The lidar on our rover is fixed from underneath, but the roof plate below it is closed in by other equipment. It needs a seat that comes off together with the sensor.

Origin: the lidar's axis at the roof's upper face, y to the rear. The lidar is 99 mm across, weighs 1 kg and has three M4 threads on a 70 mm circle, at 30, 150 and 270 degrees from x. Its M4 screws have heads 2.2 mm high. The roof has M4 threads at x = ±59.5, y = -61 and 44, used with 9 mm washers. Slots in the roof begin at x = ±68 and at y = -74.

The sensor must stay level through jolts of 7 g. Outdoors in dry weather; 200 a year.

The lidar's screws go in from below, so the seat must stand off the roof. A hat section gives that from one sheet: 2 mm 5052-H32, cut and folded.

The top is 14 mm above the roof, with 12 mm free beneath for the screw heads. The lidar is bolted to the seat on the bench; then four screws in the feet fix both to the roof and stay reachable beside the sensor.

The hat is 102 mm wide over its legs, just more than the lidar. The feet run out to x = ±66, short of the slots, and give each washer a flat clear of the bend.

At 7 g the sensor presses with 69 N. Over the 102 mm span and a length of 128 mm, that bends the top with only about 21 MPa.

The model, in build123d:

```python
"""Lidar seat. The origin is at the roof's upper face in the middle of the seat's length, 8 in front of the lidar's axis.
The constants count y from the rover's middle, 4 in front of that axis."""

from math import cos, radians, sin
from build123d import *

ALU = 2
CLEAR = {3: 3.4, 4: 4.5, 5: 5.5, 6: 6.6}
SEAT_X, SEAT_Y, SEAT_FOOT_X = 51, (-68, 60), 66
SEAT_H = 14
SEAT_SCREWS = [(x, y) for x in (-59.5, 59.5) for y in (-57, 48)]
LIDAR_Y = 4
LIDAR_PCD = 70


def both(half):
    """A symmetric outline from its +x half."""
    return [*half, *[(-p[0], *p[1:]) for p in reversed(half)]]


def outline(points, radius=0, mode=Mode.ADD):
    """A polygon in the open sketch; a point's third number is the radius of that corner."""
    with BuildSketch(mode=Mode.PRIVATE) as shape:
        Polygon(*[p[:2] for p in points], align=None)
        for x, y, *own in points:
            if corner := (own[0] if own else radius):
                fillet(shape.vertices().sort_by_distance((x, y, 0))[0], corner)
    add(shape.sketch, mode=mode)


def holes(places, diameter, mode=Mode.SUBTRACT):
    with Locations(*places):
        Circle(diameter / 2, mode=mode)


def bend_axis(face, a, b, angle, t):
    start, end = face.from_local_coords(a), face.from_local_coords(b)
    return Axis((start + end) / 2 + face.z_dir * (2 * t if angle > 0 else -t), end - start)


def folded(face, a, b, angle, t):
    """The plane of a flange left of the edge a-b: origin in the middle of its root, x along a-b, y away from the bend."""
    axis = bend_axis(face, a, b, angle, t)
    normal = face.z_dir.rotate(Axis((0, 0, 0), axis.direction), angle)
    return Plane(axis.position - normal * (2 * t if angle > 0 else -t), axis.direction, normal)


def bend(face, a, b, angle, t):
    """Adds a bend to the sheet that lies on this plane, and gives the plane of its flange."""
    start, end, up = face.from_local_coords(a), face.from_local_coords(b), face.z_dir * t
    axis = bend_axis(face, a, b, angle, t)
    revolve(Face(Wire.make_polygon([start, end, end + up, start + up])), axis if angle > 0 else axis.reverse(), abs(angle))
    return folded(face, a, b, angle, t)


def flange(plane, width, length, t, radius=0):
    with BuildSketch(plane) as shape:
        outline(both([(width / 2, 0), (width / 2, length, radius)]))
    extrude(shape.sketch, t)


def pierce(plane, places, diameter, depth):
    """Holes from this plane along its normal."""
    with BuildSketch(plane) as shape:
        holes(places, diameter, Mode.ADD)
    extrude(shape.sketch, depth, mode=Mode.SUBTRACT)


def bolt_circle(diameter, count, start=0):
    turns = [radians(start + 360 * k / count) for k in range(count)]
    return [(diameter / 2 * cos(a), diameter / 2 * sin(a)) for a in turns]


def level(z):
    return Plane.XY.offset(z)


def hat(half_top, height, half_foot, length, t):
    """A hat section along y, with its feet on z = 0 and the underside of its top at this height."""
    flat, leg = half_top - 2 * t, height - 3 * t
    with BuildSketch(level(height)) as top:
        Rectangle(2 * flat, length)
    extrude(top.sketch, t)
    for side in (1, -1):
        wall = bend(level(height), (side * flat, side * length / 2), (side * flat, -side * length / 2), -90, t)
        flange(wall, length, leg, t)
        flange(bend(wall, (-length / 2, leg), (length / 2, leg), 90, t), length, half_foot - half_top - t, t, 3)


SEAT_MIDDLE = sum(SEAT_Y) / 2

with BuildPart() as seat:
    hat(SEAT_X, SEAT_H - ALU, SEAT_FOOT_X, SEAT_Y[1] - SEAT_Y[0], ALU)
    pierce(Plane.XY, [(x, y - SEAT_MIDDLE) for x, y in SEAT_SCREWS], CLEAR[4], ALU)
    pierce(Plane.XY, [(x, y + LIDAR_Y - SEAT_MIDDLE) for x, y in bolt_circle(LIDAR_PCD, 3, 30)], CLEAR[4], SEAT_H)

result = seat.part
```
